At the lower end of a drone's right tail panel, a corner fitting must join the panel to a fore-and-aft carbon tube and house the control surface's servo. Measure outboard from the panel's end and forward from the trailing edge. The panel's section there is symmetrical, 185 mm in chord. Its 8 mm spar sits 142 mm forward there and runs 90 mm into the fitting, leaning forward to 146 mm at its end. A rib stands 20 mm inside the panel.

The 25 mm tube lies 137 mm outboard, in the panel's plane, and ends 114 mm forward. The control surface reaches 77 mm outboard and needs 51.5 mm of chord. On the underside, 8.5 mm below the chord plane, goes a servo door of 62 x 58 mm, centred 42 mm outboard and 101 mm forward, with screws at ±27.5 and ±25 mm. The servo's lead comes through the tube. The panel passes on 33 N, the servo up to 1.1 N m. Forty a year, outdoors.

A wing section, a tube socket and a servo bay run into one another here, so I print the fitting in PA12 powder. No mould would pay at 40 a year.

The tube goes 84 mm deep into a 25.2 mm bore. The round fairing about it is 28.8 mm across, which leaves a 1.8 mm wall, thinning to 1 mm at the mouth, and it tapers to the trailing edge behind the tube. The tube is glued in. Spread over the bore, 33 N is only 0.02 MPa. At the panel's end, 137 mm from the tube's axis, it also twists the joint by 4.5 N m, which the glue takes at 0.055 MPa in shear. So the long fit is there for alignment.

On the panel's side, a spigot reaches 19 mm inside and stops short of the rib. The section is hollowed to a 1 mm wall to save weight at the tail. The servo seat is a frame 5 mm deep with a 48 mm square opening and pilot holes for tapping screws. The door's recess is 0.3 mm wider all round than the door and cuts into the skin. A frame of the door's own 62 x 58 mm would hang at its front edge on only 0.2 to 0.4 mm of material, too thin to print soundly. So the frame measures 66 x 62 mm: it reaches 1.7 mm past the recess all round and laps the full skin. The control surface's recess runs 2.5 mm past its end. A passage leads from the tube's bore to the servo bay, so the lead stays inside.

The part in FreeCAD (millimetres):

```python
"""Tail corner right, drawn as the left one and mirrored at the end.

In the result, outboard is -x and the panel's end lies at x = -555; aft is +y and the trailing edge lies at y = 1164.
z = 0 is the chord plane, and the servo's door is on the -z side.
"""

import math
import FreeCAD as App
import Part
from FreeCAD import Vector

BOND = 0.15  # glue line under a skin
SKIN, RIM = 0.5, 0.09  # how far the outside lies beyond a section's table, and half the glue line between two shells
SPIGOT = 20
SURFACE_CHORD = 50
HINGE_GAP = 1.5
END_GAP = 2.5
SERVO_HATCH = (62, 58)
SERVO_FRAME = (66, 62)  # wider than the hatch's recess, so that it laps the full skin
SERVO_OPENING = (48, 48)
SERVO_HATCH_SCREW = (27.5, 25)
SERVO_SHAFT = (13, 7.5, 5)
SERVO_ARM = 16
HORN_Y = -35
HORN_EYE = (-12, -10)
LINK_LENGTH = 48
PILOT = 1.7  # for ST2.2 screws
BOOM_X = 530
REAR_Y = 504
TUBE_D = 25
TUBE_YS = (REAR_Y + 4, 1050)
TAIL_SLOPE = 40
TAIL_TE = 1164
TAIL_SPAN = BOOM_X / math.cos(math.radians(TAIL_SLOPE))
TAIL_ROWS = [(0, 1016, TAIL_TE), (TAIL_SPAN, 970, TAIL_TE)]
TAIL_UPPER = ((0, 0), (1.2, 1.4), (4, 2.5), (10, 3.6), (20, 4.4), (32, 4.6), (46, 4.2), (62, 3.23))
TAIL_LOWER = tuple((s, -h) for s, h in TAIL_UPPER)
CORNER_U = 555
RUDDER_US = (64, 632)
TAIL_SPAR_D = 8
TAIL_SPAR = ((40, 1046), (645, 1018))
TAIL_WEB = 5
TAIL_SERVO_U = 597
TAIL_PAD = 8.5
FAIRING = [(966, 13.6), (980, 14.4), (1050, 14.4), (1100, 11.5), (1140, 6), (TAIL_TE, 1.5)]  # y, radius round the tube's end
X, Y, Z = Vector(1, 0, 0), Vector(0, 1, 0), Vector(0, 0, 1)
ALONG_X = App.Rotation(Vector(1, 1, 1), 120)  # turns x to y, y to z and z to x


def steps(a, b, n):
    return [a + (b - a) * k / n for k in range(n + 1)]


def between(rows, at):
    """A row of a table, straight between the given ones."""
    k = max(i for i in range(len(rows) - 1) if i == 0 or rows[i][0] <= at)
    f = (at - rows[k][0]) / (rows[k + 1][0] - rows[k][0])
    return [a + (b - a) * f for a, b in zip(rows[k][1:], rows[k + 1][1:])]


def faired(rows, at):
    """A row of a table, on curves that pass through the given ones and never overshoot them."""
    k = max(i for i in range(len(rows) - 1) if i == 0 or rows[i][0] <= at)
    h, out = rows[k + 1][0] - rows[k][0], []
    t = (at - rows[k][0]) / h
    for c in range(1, len(rows[0])):
        before, here, after = [(rows[i + 1][c] - rows[i][c]) / (rows[i + 1][0] - rows[i][0]) for i in (max(k - 1, 0), k, min(k + 1, len(rows) - 2))]
        p, q = [2 * here * r / (here + r) if here * r > 0 else 0 for r in (before, after)]
        out.append((1 + 2 * t) * (1 - t) ** 2 * rows[k][c] + t * (1 - t) ** 2 * h * p + t * t * (3 - 2 * t) * rows[k + 1][c] + t * t * (t - 1) * h * q)
    return out


def corners(x, y):
    return [(a, b) for a in (-x, x) for b in (-y, y)]


def rod(at, along, d, length):
    return Part.makeCylinder(d / 2, length, Vector(*at), along)


def brick(x0, x1, y0, y1, z0, z1):
    return Part.makeBox(x1 - x0, y1 - y0, z1 - z0, Vector(x0, y0, z0))


def slab(at, width, length, r, z0, z1, turn=App.Rotation()):
    box = brick(-width / 2, width / 2, -length / 2, length / 2, z0, z1)
    upright = [e for e in box.Edges if e.BoundBox.XLength < 1e-3 and e.BoundBox.YLength < 1e-3]
    return box.makeFillet(r, upright).transformed(App.Placement(at, turn).toMatrix())


def curve(points):
    line = Part.BSplineCurve()
    line.interpolate(Points=points, Parameters=[float(k) for k in range(len(points))])
    return line.toShape()


def clamped(points, ends, knots):
    """A smooth cubic through these points at these parameters, with the given derivatives at its ends."""
    n = len(points)
    gaps = [b - a for a, b in zip(knots, knots[1:])]
    ways = [ends[0]] + [Vector()] * (n - 2) + [ends[1]]
    for _ in range(60):
        for i in range(1, n - 1):
            g, h = gaps[i - 1], gaps[i]
            pull = (points[i] - points[i - 1]) * (3 * h / g) + (points[i + 1] - points[i]) * (3 * g / h)
            ways[i] = (pull - ways[i - 1] * h - ways[i + 1] * g) * (0.5 / (g + h))
    poles = [points[0]]
    for i, g in enumerate(gaps):
        poles += [points[i] + ways[i] * (g / 3), points[i + 1] - ways[i + 1] * (g / 3)]
    poles.append(points[-1])
    line = Part.BSplineCurve()
    line.buildFromPolesMultsKnots(poles, [4] + [2] * (n - 2) + [4], knots, False, 3)
    return line


def unit_foil(table, count=16):
    """Points and outward normals along the curved part of one face of a section of chord 1."""
    sign, (s, h) = math.copysign(1, table[1][1]), table[-1]
    roots = [math.sqrt(a / 100) for a, _ in table]
    ways = [Vector(0.01, table[1][1] / 100 / roots[1], 0), Vector(1, -h / (100 - s), 0) * (2 * roots[-1])]
    line = clamped([Vector(a / 100, b / 100, 0) for a, b in table], ways, roots)
    length, out = line.length(), []
    for g in steps(0, 1, count):
        p, way = line.getD1(line.parameterAtDistance((0.15 * g + 0.85 * g * g) * length, roots[0]))
        out.append((p, Vector(-way.y, way.x, 0) * (sign / way.Length)))
    return out


def heights(table, lead, trail, vs, grow=0):
    """How far from the chord plane a face lies at each of vs, this far outside the table."""
    chord, (s, h) = trail - lead, table[-1]
    rows = [(p.x, abs(p.y), abs(n.y)) for p, n in unit_foil(table, 160)] + [(1, 0, math.cos(math.atan(h / (100 - s))))]
    out = []
    for v in vs:
        high, lean = between(rows, (v - lead) / chord)
        out.append(math.copysign(1, h) * (RIM + high * chord + grow / lean))
    return out


def foil_face(table, u, lead, trail, grow):
    """One face of a section, from the nose aft, this far outside the table."""
    sign, chord = math.copysign(1, table[1][1]), trail - lead
    points = [Vector(u, lead + p.x * chord + n.x * grow, sign * RIM + p.y * chord + n.y * grow if k else 0) for k, (p, n) in enumerate(unit_foil(table))]
    slope = table[-1][1] / (100 - table[-1][0])
    end = Vector(u, trail, points[-1].z - slope * (trail - points[-1].y))
    return [curve(points), Part.makeLine(points[-1], end)], end


def foil(tables, u, lead, trail, grow=SKIN):
    """The whole outside of a section."""
    (upper, top), (lower, bottom) = [foil_face(t, u, lead, trail, grow) for t in tables]
    return Part.Wire(upper + [Part.makeLine(top, bottom)] + lower[::-1])


def core(tables, u, lead, trail, wall, v0, v1):
    """An outline from v0 to v1 that stays this far inside the skins."""
    vs = [v0 + (v1 - v0) * (0.3 * f + 0.7 * f * f) for f in steps(0, 1, 18)]
    upper, lower = [[Vector(u, v, z) for v, z in zip(vs, heights(t, lead, trail, vs, -wall))] for t in tables]
    return Part.Wire([curve(upper), Part.makeLine(upper[-1], lower[-1]), curve(lower[::-1]), Part.makeLine(lower[0], upper[0])])


TAIL_FOIL = (TAIL_UPPER, TAIL_LOWER)
TAIL_SLOPES = [abs(t[-1][1]) / (100 - t[-1][0]) for t in TAIL_FOIL]
EDGE = RIM + SKIN  # half the thickness of a trailing edge
HINGE_Y = -SURFACE_CHORD - HINGE_GAP


def under_surface(slopes, y):
    """The lower face of a wing or control surface, this far from the trailing edge."""
    return App.Placement(Vector(0, y, -EDGE + slopes[1] * y), App.Rotation(X, math.degrees(math.atan(slopes[1]))))


def servo_seat(slopes, pad):
    """Where the servo's hatch lies, for a rod of LINK_LENGTH."""
    eye, y = under_surface(slopes, HORN_Y).multVec(Vector(0, *HORN_EYE)), -100
    for _ in range(8):
        y += (eye - Vector(0, y + SERVO_SHAFT[1], -pad + SERVO_SHAFT[2] - SERVO_ARM)).Length - LINK_LENGTH
    return Vector(0, y, -pad)


TAIL_SERVO = servo_seat(TAIL_SLOPES, TAIL_PAD)
TAIL_SPAR_WAY = (Vector(*TAIL_SPAR[1], 0) - Vector(*TAIL_SPAR[0], 0)).normalize()
TAIL_WEB_Y = TAIL_TE + HINGE_Y - TAIL_WEB


def tail_at(u):
    return between(TAIL_ROWS, u)


def tail_spigot(u, along, wall=BOND):
    """It runs from u along the spar, and has the section inside the skins at its own narrower end."""
    low = min(u, u + along)
    lead, trail = tail_at(low)
    section = Part.Face(core(TAIL_FOIL, low, lead, trail, wall, lead + 5, TAIL_WEB_Y - 1.5))
    return section.extrude(TAIL_SPAR_WAY * (abs(along) / TAIL_SPAR_WAY.x))


def tail_fairing():
    points = [Vector(TAIL_SPAN + faired(FAIRING, y)[0], y, 0) for y in steps(FAIRING[0][0], FAIRING[-1][0], 14)]
    outline = Part.BSplineCurve()
    outline.interpolate(Points=points)
    rest = Part.makePolygon([points[-1], Vector(TAIL_SPAN, FAIRING[-1][0], 0), Vector(TAIL_SPAN, FAIRING[0][0], 0), points[0]])
    return Part.Face(Part.Wire([outline.toShape()] + rest.Edges)).revolve(Vector(TAIL_SPAN, 0, 0), Y, 360)


def make_tail_corner_left():
    seat = Vector(TAIL_SERVO_U, TAIL_TE, 0) + TAIL_SERVO
    corner = Part.makeLoft([foil(TAIL_FOIL, u, *tail_at(u)) for u in (CORNER_U, TAIL_SPAN - 0.5)], True, True)
    corner = corner.fuse(tail_spigot(CORNER_U + 1, -SPIGOT)).removeSplitter()
    for us in ((CORNER_U + 4, RUDDER_US[1] + 4), (RUDDER_US[1] + 15, TAIL_SPAN - 17)):
        corner = corner.cut(Part.makeLoft([core(TAIL_FOIL, u, *tail_at(u), 0.5, tail_at(u)[0] + 5, TAIL_WEB_Y + 2) for u in us], True, True))
    corner = corner.fuse(tail_fairing()).removeSplitter()
    corner = corner.fuse(slab(seat, *SERVO_FRAME, 4, 0, 5)).removeSplitter()

    tools = [slab(seat, SERVO_HATCH[0] + 0.6, SERVO_HATCH[1] + 0.6, 4, -5, 0), slab(seat, *SERVO_OPENING, 3.5, -1, 6)]
    tools += [rod(seat + Vector(*at, -1), Z, PILOT, 7) for at in corners(*SERVO_HATCH_SCREW)]
    tools += [brick(CORNER_U - 1, RUDDER_US[1] + END_GAP, TAIL_TE + HINGE_Y, TAIL_TE + 1, -20, 20), rod((*TAIL_SPAR[1], 0), -TAIL_SPAR_WAY, TAIL_SPAR_D + 0.2, 120)]
    tools += [rod((TAIL_SPAN, TUBE_YS[1], 0), -Y, TUBE_D + 0.2, 100), rod((TAIL_SPAN, TUBE_YS[1] - 1, 0), Y, 19, 38)]
    tools.append(slab(Vector(TAIL_SERVO_U, 1070, 1.5), 26, 7, 3, 0, TAIL_SPAN - TAIL_SERVO_U, ALONG_X))  # way for the servo's lead
    tools += [slab(Vector(CORNER_U - SPIGOT, 1066, 0), 60, 7, 3, 0, SPIGOT + 6, ALONG_X), rod((RUDDER_US[1], 996, 0), X, 6, 18)]
    for tool in tools:
        corner = corner.cut(tool)
    return corner.removeSplitter()


part = make_tail_corner_left()

result = part.mirror(Vector(0, 0, 0), X)
Part.show(result)
```
